Behind the stator of a servo motor, one piece carries the rear bearing and serves as the base for the encoder. Datum: the housing's rear face; minus is forward.

- Housing: 80 mm across four flats, each 52 mm wide, with flutes of 7.5 mm radius between them; bore 76.4 JS7, M4 threads at (35.5, 22), every 90 degrees; O-ring 1.5 mm
- Bearing 35 x 11 from -12 to -1, free to slide; wave washer behind it needs 2 mm and pushes with 80 N
- Shaft tail 12 mm passes through
- Rear face at +4 takes: M3 cover screws at (35.5, -22), every 90 degrees; an encoder bracket with a 29.84 mm pilot, 1 high, and M2.5 screws at radius 22, 0 and 165 degrees; a screen with M2.5 screws at radius 31, 30, 150 and 270 degrees; an M4 earth screw at radius 30.6, -54 degrees
- An earth lead with an 8 mm lug passes at radius 30.6, 0 degrees
- Leads circle between radii 26.8 and 31.3 ahead of -6; keep clear
- The stator's resin reaches -12, with a 43 mm bore; keep clear
- Radial load 137 N
- 10,000 a year

Bearing seat, spigot and encoder recess must share one axis, while the rest is webs and bosses. That points to a die casting in A380, with those faces turned.

The bearing boss reaches 12.5 mm forward with a wall of 2.8 mm. Its 35 H7 seat runs to +1, which gives the wave washer its 2 mm, and a 14 mm hole lets the shaft's tail through. The 30 mm recess behind centres the bracket and is 1.2 mm deep.

A web of 3.5 mm is too thin for good threads, so bosses on its front side give the M2.5 screws 6 mm of metal and the earth screw 7.5 mm. They reach -3.5 at most, clear of the circling leads. Six low ribs stiffen the web.

The spigot is 76.37 mm across and 5 mm long, with an O-ring groove. The earth lead passes a 10 x 4.6 mm slot, long enough for its lug to go through edge first. The slot widens forward with 4 degrees of draft, so a soft grommet pushed in from the rear spreads and stays.

The part in FreeCAD (millimetres):

```python
"""Rear shield."""

import FreeCAD as App
import Part
from FreeCAD import Vector
from math import cos, radians, sin, tan

FRAME = 80
HALF = FRAME / 2
FLAT, FLUTE_R, EDGE_R = 52, 7.5, 1  # the four flats of the body, the flutes between them, their edges
FLANGE_T, HOUSING_L, SHIELD_T = 8, 89, 4
SHIELD_AT = FLANGE_T + HOUSING_L
TIE_X, TIE_Y = 35.5, 22  # one of the four M4 screws at each end of the housing; the cover's screws are their mirror image
M4_CLEAR = 4.5
CAST_STOCK = 0.6  # on the turned faces of the die castings
RIB_W = 2.4
RIB_ROOT_R = 0.8
SPIGOT_L, SPIGOT_WALL, SPIGOT_PLAY = 5, 3.6, 0.03  # a push fit, as the spigot helps to centre the rotor in the stator
O_GROOVE_AT = 1.3
O_GROOVE_W = 2
O_GROOVE_DEEP = 1.15
REAR_BEARING, REAR_BEARING_AT = (15, 35, 11), 85  # 6202-2RS C3, floats
REAR_BEARING_END = REAR_BEARING_AT + REAR_BEARING[2]
WAVE_ROOM = 2
REAR_BORE = 76.4
SHIELD_DRAFT, SHIELD_WEB, REAR_BOSS_D, REAR_BOSS_L, SHIELD_HOLE = 2.4, 3.5, 40.6, 12.5, 14
RECESS_D, RECESS_DEEP = 30, 1.2  # centres the encoder bracket
SHIELD_RIBS, SHIELD_BOSS_D, SHIELD_BOSS_H = 6, 6, 2.5
EARTH_R, EARTH_ANGLE, EARTH_BOSS_D, EARTH_BOSS_H = 30.6, -54, 9, 4  # the earth screw, in the rear face
PASSAGE_W, PASSAGE_L, PASSAGE_DRAFT = 4.6, 10, 4  # the earth lead passes the shield here, lug first
BRACKET_SCREW_R = 22
BRACKET_EARS = (0, 165)
SCREEN_SCREW_R = 31
SCREEN_SCREWS = (30, 150, 270)


def polar(r, angle):
    return r * cos(radians(angle)), r * sin(radians(angle))


def turn(point, angle):
    x, y = point[:2]
    return (x * cos(radians(angle)) - y * sin(radians(angle)), x * sin(radians(angle)) + y * cos(radians(angle)), *point[2:])


def lean(length, angle):
    """How far a face of that length leans at that draft."""
    return length * tan(radians(angle))


QUARTERS = (0, 90, 180, 270)
TIES = [turn((TIE_X, TIE_Y), a) for a in QUARTERS]
COVER_TIES = [turn((TIE_X, -TIE_Y), a) for a in QUARTERS]
BRACKET_SCREWS = [polar(BRACKET_SCREW_R, a) for a in BRACKET_EARS]
SCREEN_HOLES = [polar(SCREEN_SCREW_R, a) for a in SCREEN_SCREWS]
EARTH = polar(EARTH_R, EARTH_ANGLE)


def outline(points, z=0):
    """A closed outline through (u, v); (u, v, r) is a rounded corner."""
    corners = []
    for i, point in enumerate(points):
        p = Vector(point[0], point[1], z)
        if len(point) == 2:
            corners.append((p,))
            continue
        r = point[2]
        before, after = points[i - 1], points[(i + 1) % len(points)]
        a = (Vector(before[0], before[1], z) - p).normalize()
        b = (Vector(after[0], after[1], z) - p).normalize()
        half = a.getAngle(b) / 2
        middle = (a + b).normalize()
        corners.append((p + a * (r / tan(half)), p + middle * (r / sin(half) - r), p + b * (r / tan(half))))
    edges = []
    for i, corner in enumerate(corners):
        edges.append(Part.LineSegment(corners[i - 1][-1], corner[0]).toShape())
        if len(corner) == 3:
            edges.append(Part.Arc(*corner).toShape())
    return Part.Wire(edges)


def round_piece(points):
    """A round piece from half of its section, through (radius, z)."""
    section = Part.Face(outline(points)).rotated(Vector(0, 0, 0), Vector(1, 0, 0), 90)
    return section.revolve(Vector(0, 0, 0), Vector(0, 0, 1), 360)


def body_corners(inset=0):
    """The body's outline: four flats and four flutes."""
    half, flat, edge = HALF - inset, FLAT / 2 - inset, EDGE_R - inset
    return [turn(p, a) for a in QUARTERS for p in ((half, flat, edge), (flat, flat, FLUTE_R + inset), (flat, half, edge))]


def spigot(bore):
    """A spigot with its O-ring groove, from its foot to its tip, as (radius, height)."""
    r, root = (bore - SPIGOT_PLAY) / 2, bore / 2 - O_GROOVE_DEEP
    groove_end = O_GROOVE_AT + O_GROOVE_W
    return [(r, 0), (r, O_GROOVE_AT), (root, O_GROOVE_AT), (root, groove_end), (r, groove_end), (r, SPIGOT_L - 0.5), (r - 0.5, SPIGOT_L)]


POCKET_FLOOR = REAR_BEARING_END + WAVE_ROOM - SHIELD_AT
SHIELD_SEAT = [(REAR_BEARING[1] / 2 + 0.5, -REAR_BOSS_L), (REAR_BEARING[1] / 2 + 0.005, 0.5 - REAR_BOSS_L), (REAR_BEARING[1] / 2 + 0.005, POCKET_FLOOR), (SHIELD_HOLE / 2, POCKET_FLOOR)]  # H7
SHIELD_RECESS = [(SHIELD_HOLE / 2, SHIELD_T - RECESS_DEEP), (RECESS_D / 2, SHIELD_T - RECESS_DEEP), (RECESS_D / 2, SHIELD_T - 0.3), (RECESS_D / 2 + 0.3, SHIELD_T)]


def earth_passage(z, grow=0):
    r, y = PASSAGE_W / 2 + grow, (PASSAGE_L - PASSAGE_W) / 2
    left, right = EARTH_R - r, EARTH_R + r
    return Part.Wire([
        Part.LineSegment(Vector(right, -y, z), Vector(right, y, z)).toShape(),
        Part.Arc(Vector(right, y, z), Vector(EARTH_R, y + r, z), Vector(left, y, z)).toShape(),
        Part.LineSegment(Vector(left, y, z), Vector(left, -y, z)).toShape(),
        Part.Arc(Vector(left, -y, z), Vector(EARTH_R, -y - r, z), Vector(right, -y, z)).toShape(),
    ])


def rib_outline(start, end, width, inset, z):
    x1, x2, y = start + inset, end - inset, width / 2 - inset
    return outline([(x1, -y), (x2, -y), (x2, y), (x1, y)], z)


def screw_boss(place, r, height, draft, top):
    """A drafted boss that hangs down from top."""
    return Part.makeCone(r - lean(height, draft), r, height, Vector(place[0], place[1], top - height))


def shield_casting():
    """The shield as it leaves the die, which parts at its rear face."""
    s = CAST_STOCK
    back, floor, tip, end = SHIELD_T + s, SHIELD_T - SHIELD_WEB, -SPIGOT_L - s, -REAR_BOSS_L - s
    boss, inner, seat = REAR_BOSS_D / 2, REAR_BORE / 2 - SPIGOT_WALL, REAR_BEARING[1] / 2
    rim = [(HALF - 0.4, back), (HALF - 0.4, -s), (REAR_BORE / 2 + 0.7, -s, 0.6), (REAR_BORE / 2 + 0.4, tip)]
    hollow = [(inner, tip), (inner - lean(floor - tip, 4), floor, 1), (boss + lean(floor - end, 2), floor, 1), (boss, end)]
    bore = [(seat - 0.3, end), (seat - 0.9, POCKET_FLOOR - s, 0.8), (SHIELD_HOLE / 2 - 0.4, POCKET_FLOOR - s), (SHIELD_HOLE / 2 - 0.8, back)]

    body = Part.makeLoft([outline(body_corners(), back), outline(body_corners(lean(back + s, SHIELD_DRAFT)), -s)], True, True)
    body = body.cut(Part.makeCylinder(REAR_BORE / 2 - 1, FRAME, Vector(0, 0, -FRAME / 2)))
    part = body.fuse(round_piece(rim + hollow + bore)).removeSplitter()

    top = floor + 1
    rib_h = SHIELD_BOSS_H + 0.5
    rib_end = top - rib_h
    rib = Part.makeLoft([
        rib_outline(boss - 1, inner + 1, RIB_W + 0.4, 0, top),
        rib_outline(boss - 1, inner + 1, RIB_W + 0.4, lean(rib_h, 4), rib_end),
    ], True, True)
    rib_angles = [(i + 0.5) * 360 / SHIELD_RIBS for i in range(SHIELD_RIBS)]
    part = part.multiFuse([rib.rotated(Vector(0, 0, 0), Vector(0, 0, 1), a) for a in rib_angles]).removeSplitter()

    def at_rib_root(edge):
        """Where a rib meets the floor, the boss or the wall, but not the long edges of its crest."""
        c = edge.CenterOfMass
        if not rib_end - 0.01 < c.z < floor + 0.01:
            return False
        for a in rib_angles:
            along, across = turn((c.x, c.y), -a)
            if boss - 0.5 < along < inner + 0.5 and abs(across) < RIB_W / 2 + 0.4:
                return c.z > rib_end + 0.01 or abs(across) < RIB_W / 4
        return False

    part = part.makeFillet(RIB_ROOT_R, [e for e in part.Edges if at_rib_root(e)])

    bosses = [screw_boss(p, SHIELD_BOSS_D / 2 + 0.3, SHIELD_BOSS_H + 1, 4, top) for p in BRACKET_SCREWS + SCREEN_HOLES]
    part = part.multiFuse(bosses).removeSplitter()
    part = part.fuse(screw_boss(EARTH, EARTH_BOSS_D / 2 + 0.3, EARTH_BOSS_H + 1, 3, top)).removeSplitter()

    passage_end = floor - 1
    passage = Part.makeLoft([earth_passage(back), earth_passage(passage_end, lean(back - passage_end, PASSAGE_DRAFT))], True, True)
    return part.cut(passage)


clear = REAR_BORE / 2 - SPIGOT_WALL - 1
turned = SHIELD_SEAT + SHIELD_RECESS + [(FRAME, SHIELD_T), (FRAME, 0)] + [(r, -h) for r, h in spigot(REAR_BORE)] + [(clear, -SPIGOT_L), (clear, -REAR_BOSS_L)]
part = shield_casting().common(round_piece(turned))
for places, d in ((TIES, M4_CLEAR), (COVER_TIES, 3), (BRACKET_SCREWS + SCREEN_HOLES, 2.5), ([EARTH], 4)):
    for x, y in places:
        part = part.cut(Part.makeCylinder(d / 2, FRAME, Vector(x, y, -FRAME / 2)))

result = part.removeSplitter()
Part.show(result)
```
